This piece closes the rear of a robot's joint drive and is clamped between the motor housing (116 mm outside, 100 bore) and a link whose face lies 4.9 mm behind the housing's end, with a 66 mm pilot bore; twelve M4 bolts at 6.5 kN pass on a 108 circle from 15°, two 4 mm dowels at 90° and 270°, and two M4 screws at 0° and 180° that keep the drive shut before fitting and may not stand beyond the link's face. Measured from the housing's end, the driver board's rear face lies 1.5 mm inside and must not be touched, its hot switches end 0.8 behind between 64 and 87 mm diameter, and two M2.5 pan heads sit on a 94 circle at 90° and 270°. A 6 mm cable enters from the link at 0°, peak joint torque is 380 N m, and 900 are needed a year.

The cover must centre the housing and the link on each other, pass the bolts' clamping force and take heat from the board. All of that is round, so I turn it from 7075, then drill it and mill the slot, notches and pockets.

A 99.96 mm register, 1.2 high, enters the housing and stops 0.3 short of the board. A 65.96 mm pilot, 2 high, enters the link. The rim is solid for the 4.9 mm between the two faces. Twelve bolts put 78 kN on about 2,200 mm² where it meets the housing, roughly 36 MPa.

Inside 88 mm the floor is only 1.5 thick, which leaves 2.6 mm over the switches for a soft thermal pad. The middle is open at 62 mm for plugs and cable, and a 7 mm slot lets the cable through the pilot.

The two closing screws have notches 4.2 deep, so their heads stay below the face. That leaves 0.7 mm under them, enough only to hold the drive together off the robot. Two small pockets clear the board's screws.

The part in build123d (millimetres):

```python
"""Large rear cover. z = 0 is the drive's output face: the housing's end is at z = -69.1, the link's face at z = -74."""

import math
from dataclasses import dataclass
from build123d import *

CLEAR = {2: 2.4, 2.5: 2.9, 3: 3.4, 4: 4.5, 5: 5.5, 6: 6.6}  # clearance holes
PAN = {2: (4, 1.6), 2.5: (5, 2.1), 2.9: (5.5, 2.4)}  # ISO 7045 and tapping screws
COUNTERBORE = {2: 4.4, 2.5: 5.2, 3: 6.2, 4: 8, 5: 10, 6: 10.5}
SLIP = 0.04  # play of a pilot or bonded seat, taken off the shaft
DOWEL_PLAY = 0.02
PILOT = 2  # height of a drive's two pilots
LEAD = 0.4  # lead-in chamfer
COVER_PILOT, LEDGE_GAP = 1.2, 0.3  # a rear cover's register; its ledge stays so far off the driver board, which only the stator's posts hold
UP = (Align.CENTER, Align.CENTER, Align.MIN)


@dataclass(frozen=True)
class Drive:
    """One size of joint drive. Its output face is z = 0 and its body lies toward -z; +x is the way its cable leaves."""
    name: str
    od: float
    bolts: tuple  # through bolts: count, size, circle, length, depth of their heads' seat
    tie: float  # length of the two screws that keep the drive shut off the robot
    nose: float  # diameter inside the bolt heads
    proud: float  # output face above the housing
    lip: float  # depth of the seal
    seal: tuple  # shaft, bore
    roller: tuple  # crossed roller bearing: bore, outside, width
    out: tuple  # output screws: count, size, circle, length, grip
    dowel: float
    spigot: float  # output pilot
    gear: float  # length of the reducer
    motor: tuple  # outside, stack, end winding, stator bore, rotor bore, slots
    ball: tuple  # rotor bearings: name, bore, outside, width
    bore: float  # cable passage
    board: tuple  # gap to the windings, thickness, room for parts, width of the ledge, screw
    floor: float  # of the rear cover
    window: float  # rear pilot
    cable: float
    reach: float  # of the board's sockets, from the axis
    leads: tuple  # the stator's tinned leads: diameter, circle, angles of the three phases, angles of the thermistor's two
    tracks: tuple  # encoders: outside of the output's ring, circle of its sensor; bore and outside of the rotor's ring
    stack_pin: tuple  # two dowels through ring, housing and cover into the link: length, angle
    winding: tuple  # torque constant in N m per A of phase amplitude; rated and peak torque
    nose_ball: tuple = None  # a cycloid's eccentric shaft runs in this bearing in the carrier, and in one rotor bearing behind the motor
    eccentric: tuple = None  # that shaft: its bore inside the carrier's bearing, its shank and the bore in it; the z at which the output shaft steps down inside it
    pilot: float = 1.5  # of the registers inside the drive

    roller_top = property(lambda d: -d.proud - d.lip)
    gear_top = property(lambda d: d.roller_top - d.roller[2])
    gear_end = property(lambda d: d.gear_top - d.gear)
    stack_top = property(lambda d: d.gear_end - 0.5 - d.motor[2])
    stack_end = property(lambda d: d.stack_top - d.motor[1])
    board_face = property(lambda d: d.stack_end - d.motor[2] - d.board[0])
    board_back = property(lambda d: d.board_face - d.board[1])
    ledge = property(lambda d: d.board_back - LEDGE_GAP)
    housing_end = property(lambda d: d.ledge - COVER_PILOT)
    length = property(lambda d: d.floor + d.board[2] - d.board_back)
    split = property(lambda d: d.roller_top - round(d.roller[2] * 0.4))  # where output shaft and carrier meet
    hub_top = property(lambda d: d.gear_end - 0.5)
    hub_end = property(lambda d: d.board_face + 3.4)
    rear_ball = property(lambda d: d.hub_end + 1)  # the rear rotor bearing lies so deep in the hub, over its wave spring
    track_face = property(lambda d: d.board_face + 1.5)
    amps = property(lambda d: [round(torque / d.winding[0]) for torque in d.winding[1:]])  # rated, peak
    sun_end = property(lambda d: d.hub_top - round(d.ball[3] * 0.7))
    web = property(lambda d: d.gear_top - 2)  # the carrier's rear face
    shoulder = property(lambda d: d.eccentric[3] if d.eccentric else d.sun_end)  # of the output shaft
    tie_seat = property(lambda d: d.bolts[1] + 0.2 - d.length)
    board_circle = property(lambda d: d.motor[0] - d.board[3])
    dowel_angle = property(lambda d: 360 / d.out[0] * round(d.out[0] / 4))


LARGE = Drive("Large", 116, (12, 4, 108, 70, 11), 60, 100, 1, 4, (70, 80), (60, 90, 13), (8, 6, 48, 25, 6), 5, 30, 17,
              (100, 18, 5, 75, 62, 24), ("6804", 20, 32, 7), 17, (2.5, 1.6, 4.9, 6, 2.5), 1.5, 66, 6, 14,
              (3, 77, (40, 130, 220), (-35, -41)), (33.6, 27, 62, 68), (60, 90), (0.096, 3.2, 12), ("6805", 25, 37, 7), (23, 36, 29, -50))


def circle_of(count, diameter, first=None):
    """Points of a bolt circle; unless told, they straddle the x axis, where the cable runs."""
    first = 180 / count if first is None else first
    return [(diameter / 2 * math.cos(a), diameter / 2 * math.sin(a)) for a in (math.radians(first + 360 * k / count) for k in range(count))]


def bolt_points(d):
    return circle_of(d.bolts[0], d.bolts[2])


def tie_points(d):
    return circle_of(2, d.bolts[2], 0)


def stack_points(d):
    return circle_of(2, d.bolts[2], d.stack_pin[1])


def stack_holes(d):
    bores(bolt_points(d) + tie_points(d), CLEAR[d.bolts[1]], 0, -d.length)
    bores(stack_points(d), d.bolts[1] + DOWEL_PLAY, 0, -d.length)


def turned(outline):
    """The half section of a turned piece, from (diameter, z) corners."""
    with BuildSketch(Plane.XZ) as half:
        Polygon(*[(dia / 2, z) for dia, z in outline], align=None)
    return half.sketch


def bores(points, diameter, top, end, plane=Plane.XY, mode=Mode.SUBTRACT):
    """Holes (or, added, bosses) at points of a plane, between two heights above it."""
    with Locations(*[plane.location * Pos(x, y, min(top, end)) for x, y in points]):
        Cylinder(diameter / 2, abs(top - end), align=UP, mode=mode)


def rear_cover_outline(d):
    top, back, spigot, room, c = d.ledge, -d.length, d.motor[0] - SLIP, d.motor[0] - 2 * d.board[3], LEAD
    return [(room, top), (spigot - 2 * c, top), (spigot, top - c), (spigot, d.housing_end), (d.od, d.housing_end), (d.od, back + c), (d.od - 2 * c, back),
            (d.window - SLIP, back), (d.window - SLIP, back - PILOT + c), (d.window - SLIP - 2 * c, back - PILOT), (d.window - 4, back - PILOT), (d.window - 4, back + d.floor), (room, back + d.floor)]


def cut_slot(plane, x0, x1, width, z0, z1):
    """A round-ended cable slot along the plane's x axis."""
    with BuildSketch(plane.offset(min(z0, z1))) as slot:
        with Locations(((x0 + x1) / 2, 0)):
            SlotCenterToCenter(abs(x1 - x0), width)
    extrude(slot.sketch, abs(z1 - z0), mode=Mode.SUBTRACT)


d = LARGE

m = d.bolts[1]
with BuildPart() as cover:
    revolve(turned(rear_cover_outline(d)), Axis.Z)
    stack_holes(d)
    cut_slot(Plane.XY, d.window / 2 - 4, d.window / 2 + 2, d.cable + 1, -d.length - PILOT, -d.length)  # the cable's way through the pilot
    for x, _ in tie_points(d):  # the tie screws' heads lie in notches
        cut_slot(Plane.XY, x, x * 1.2, COUNTERBORE[m], -d.length, d.tie_seat)
    head, high = PAN[d.board[4]]
    for angle in (90, 270):  # room for the heads of the board's screws
        cut_slot(Plane.XY.rotated((0, 0, angle)), d.board_circle / 2 - 4, d.board_circle / 2, head + 1.6, d.board_back, d.board_back - high - 0.4)

result = cover.part
```
